Guests see this cover from behind: it is the back half of a delivery robot's upper body. Datum: robot axis and the cover's foot; mm.
- Outside: radius 228 at the foot, narrowing evenly to 205 half width and 220 rearward at 684 up. The top is cut on a plane 622 up at the axis, rising 12.5° to the back.
- Front half: meets it at the axis; its tongue reaches 5 back, 1.6 inside the skin.
- Frame tabs with M4 nuts: 110 to each side, 183 behind, 24 up; 112 to each side, 160 behind, 566 up.
- Side panels: arches 240 wide at the foot and 264 high.
- Stop button on the midline, 619 up: 22.3 hole with key, mushroom 40 across and 39 tall, easy to strike but shielded.
- Loudspeakers: 76 to each side, 574 up.
- Load: 100 N from a hand anywhere.
- White, wiped daily; 1,000 a year.

A tapering oval skin with wells, grilles and clips pays for a mould at this volume. I use 3 mm ABS, pulled backward.

The four screws sit in 12 mm wells that reach in to the frame tabs. Between them the back spans 542 mm unsupported, so four upright ribs stiffen it, about 9 mm deep at mid-height. They are 1.6 mm thick at the crest and under 2 mm at the wall, which limits sink marks outside.

At the seam the skin thins to 1.4 mm over the front half's tongue, with 0.2 mm of play. Eight small fingers, four a side, reach behind that tongue and stop the seam from opening.

The stop button stands in a well 76 mm across, which gives fingers 18 mm all round the mushroom. The well is some 29 mm deep, so the button stands 10 mm proud: a palm strikes it, while the rim shields its sides. Five slots, 3 mm wide, open before each speaker.

The model, in FreeCAD:

```python
"""Rear shell. z = 0 is the floor, 296 below the cover's foot; y runs backward from the robot's axis."""

import math
import FreeCAD as App
import Part
from FreeCAD import Vector

WALL = 3
INSIDE_R = 1.5
ROOT_R = 1
M4_CLEAR = 4.5
COLUMN_Z = 296  # the cover's foot, above the floor
COLUMN_ROWS = [(COLUMN_Z, 228, 228, 228, 2), (980, 205, 192, 220, 2.42)]  # z, half width, front, rear, fullness of the front
SPLIT = 0.3  # half the seam between front and rear halves
LAP, LAP_SKIN, LAP_PLAY = 5, 1.4, 0.2  # the front halves' tongues lie behind the rear halves' skin
FINGER, FINGER_ZS = 8, (620, 700, 780, 880)  # fingers on the rear halves grip those tongues from inside
RIBS, RIB_Z, RIB_TOP = [(60, 204), (100, 187)], 350, 810  # in the rear shell: x, y of the crest
FLANK_FOOT = 120
FLANK_CROWN = 66
FLANK_TOP = 560
FLANK_CORNER = 60
SEAM_Z, SEAM_TILT, SEAM_GAP = 919, 12.5, 1.5
SEAM = App.Placement(Vector(0, 0, SEAM_Z), App.Rotation(Vector(1, 0, 0), SEAM_TILT))
REAR_TABS = [(110, 183, 320), (112, 160, 862)]
WELL_D = 12
STOP_Y, STOP_Z, STOP_WELL = 192, 915, 76  # the mushroom stands 10 proud of the shell, with 18 round it for fingers
STOP_HOLE, STOP_KEY_W, STOP_KEY_R = 22.3, 3.2, 12.95  # IEC 60947-5-1, with its key notch
SPEAKER_X = 76
SPEAKER_Z = 870
Y, Z = Vector(0, 1, 0), Vector(0, 0, 1)
SIDES = (-1, 1)


def slope(degrees):
    return math.tan(math.radians(degrees))


def pin(at, way, d, length):
    return Part.makeCylinder(d / 2, length, Vector(*at), way)


def peg(at, way, d, length, draft):
    """A drafted round, d across at its tip, that grows along way."""
    return Part.makeCone(d / 2, d / 2 + length * slope(draft), length, Vector(*at), way)


def less_rounded(hollow, features, radius):
    """A hollow less the ribs or wells that stand on its walls, rounded at their roots."""
    rest = hollow.cut(features).Solids[0]
    roots = []
    for face in rest.Faces:
        outer = face.OuterWire
        for wire in face.Wires:
            if not wire.isSame(outer):
                roots.extend(wire.Edges)
    return rest.makeFillet(radius, roots)


def plan_points(half, front, rear, full=2.0):
    """An ellipse behind, and a fuller one in front."""
    points = []
    for k in range(32):
        c, s = math.cos(k * math.pi / 16), math.sin(k * math.pi / 16)
        reach, n = (front, full) if s < 0 else (rear, 2)
        points.append(Vector(c, s, 0) * (abs(c / half) ** n + abs(s / reach) ** n) ** (-1 / n))
    return points


def closed(points):
    curve = Part.BSplineCurve()
    curve.interpolate(Points=points, PeriodicFlag=True, Parameters=[float(k) for k in range(len(points) + 1)])
    return Part.Wire([curve.toShape()])


def tapered(first, second):
    """A drafted prism between two placed outlines."""
    return Part.makeLoft([first, second], True, True)


def oblong(width, height, x, y, z):
    """An upright rectangle, centred on x, y, z."""
    w, h = width / 2, height / 2
    return Part.makePolygon([Vector(x + u, y, z + v) for u, v in ((-w, -h), (w, -h), (w, h), (-w, h), (-w, -h))])


def before(y):
    """The room in front of an upright plane at y."""
    return Part.makeBox(600, 400, 1200, Vector(-300, y - 400, 0))


def column_half(z):
    (z0, half0, *_), (z1, half1, *_) = COLUMN_ROWS
    return half0 + (half1 - half0) * (z - z0) / (z1 - z0)


def column(inset=0):
    """The upper body, run on past both ends."""
    ends = [[p + Z * z for p in plan_points(half - inset, front - inset, rear - inset, full)] for z, half, front, rear, full in COLUMN_ROWS]
    return Part.makeLoft([closed([a + (b - a) * f for a, b in zip(*ends)]) for f in (-0.08, 1.08)], True, True)


def rebate(body):
    room = body(LAP_SKIN).common(before(LAP + SPLIT)).Solids[0]
    corners = [e for e in room.Edges if abs(e.CenterOfMass.y - LAP - SPLIT) < 0.01 and e.BoundBox.ZLength > LAP]
    return room.makeFillet(LAP_SKIN / 2, corners)


def lap_ribs(rows):
    """rows: half width, z. Level ribs that run out into a rear half's wall."""
    return [tapered(oblong(2 * FINGER, 1.7, s * half, LAP + SPLIT, z), oblong(2 * FINGER + 1.6, 4.4, s * half, 70, z)) for half, z in rows for s in SIDES]


def lap_fingers(rows):
    """The ends of those ribs, which reach forward behind the tongue."""
    wide = FINGER - WALL - LAP_PLAY
    fingers = []
    for half, z in rows:
        for s in SIDES:
            x = s * (half - FINGER + wide / 2)
            fingers.append(tapered(oblong(wide - 0.6, 1.5, x, 2 * SPLIT, z), oblong(wide, 1.7, x, LAP + SPLIT, z)))
    return fingers


def flank_outline(out, x):
    """The arch of a flank at x, or a line that far outside it; it runs on below the column."""
    lean, below = (FLANK_FOOT - FLANK_CROWN) / (FLANK_TOP - COLUMN_Z), 60
    side = out * math.hypot(1, lean)
    foot, crown = FLANK_FOOT + side + below * lean, FLANK_CROWN + side - out * lean
    r = FLANK_CORNER + out
    cy, cz = crown - r * (math.hypot(1, lean) - lean), FLANK_TOP + out - r
    start = math.atan(lean)
    angles = (start, (start + math.pi / 2) / 2, math.pi / 2)
    right = [Vector(x, cy + r * math.cos(a), cz + r * math.sin(a)) for a in angles]
    left = [Vector(x, -p.y, p.z) for p in reversed(right)]
    foot_left, foot_right = Vector(x, -foot, COLUMN_Z - below), Vector(x, foot, COLUMN_Z - below)
    return Part.Wire([
        Part.LineSegment(foot_left, foot_right).toShape(),
        Part.LineSegment(foot_right, right[0]).toShape(),
        Part.Arc(*right).toShape(),
        Part.LineSegment(right[2], left[0]).toShape(),
        Part.Arc(*left).toShape(),
        Part.LineSegment(left[2], foot_left).toShape(),
    ])


def arch(out, side=1):
    """That arch as a drafted prism through one side of the column."""
    return tapered(flank_outline(out + 0.5, side * 170), flank_outline(out - 0.9, side * 260))


SHELL_WELLS = [(s * x, y, z, WELL_D, M4_CLEAR) for x, y, z in REAR_TABS for s in SIDES]
STOP_WELLS = [(0, STOP_Y - WALL, STOP_Z, STOP_WELL, STOP_HOLE)]


def wells(rows, inset):
    """The hollows of those wells, grown by inset into their walls."""
    cups = [peg((x, y + WALL - inset, z), Y, d + 1.6 * inset, 70, 2) for x, y, z, d, _ in rows]
    return [cup.makeFillet(INSIDE_R + inset / 2, [min(cup.Edges, key=lambda e: e.CenterOfMass.y)]) for cup in cups]


def well_holes(rows):
    return [pin((x, y - 1, z), Y, hole, WALL + 2) for x, y, z, _, hole in rows]


def vents(x, z, count, pitch, length, width):
    """Upright slots through the back."""
    slots = []
    r, h = width / 2, (length - width) / 2
    for k in range(count):
        u = x + (k - (count - 1) / 2) * pitch
        a, b = Vector(u + r, 170, z - h), Vector(u + r, 170, z + h)
        c, d = Vector(u - r, 170, z + h), Vector(u - r, 170, z - h)
        outline = Part.Wire([
            Part.LineSegment(a, b).toShape(),
            Part.Arc(b, Vector(u, 170, z + h + r), c).toShape(),
            Part.LineSegment(c, d).toShape(),
            Part.Arc(d, Vector(u, 170, z - h - r), a).toShape(),
        ])
        slots.append(Part.Face(outline).extrude(Y * 70))
    return slots


# Screw wells, the stop button's well and two speaker grilles
rows = SHELL_WELLS + STOP_WELLS
fingers = [(column_half(z), z) for z in FINGER_ZS]
middle, long = (RIB_Z + RIB_TOP) / 2, RIB_TOP - RIB_Z
ribs = [tapered(oblong(1.6, long, s * x, y, middle), oblong(2.4, long + 30, s * x, y + 30, middle)) for x, y in RIBS for s in SIDES]

hollow = less_rounded(column(WALL), [*wells(rows, WALL), *ribs], ROOT_R).cut(lap_ribs(fingers))
part = column().cut(hollow)
part = part.cut(before(SPLIT))
part = part.cut(rebate(column))
part = part.fuse(lap_fingers(fingers)).removeSplitter()

below_foot = Part.makeBox(600, 600, COLUMN_Z, Vector(-300, -300, 0))
above_seam = Part.makeBox(800, 800, 400, Vector(-400, -400, -SEAM_GAP / 2))
above_seam.Placement = SEAM.multiply(above_seam.Placement)
part = part.cut(below_foot).cut(above_seam)

part = part.cut([arch(0.5, s) for s in SIDES])
grilles = [slot for s in SIDES for slot in vents(s * SPEAKER_X, SPEAKER_Z, 5, 7, 34, 3)]
part = part.cut([*wells(rows, 0), *grilles])
part = part.cut(well_holes(rows))
key = Part.makeBox(STOP_KEY_W, WALL + 2, STOP_KEY_R, Vector(-STOP_KEY_W / 2, STOP_Y - WALL - 1, STOP_Z))
part = part.cut(key)

result = part
Part.show(result)
```
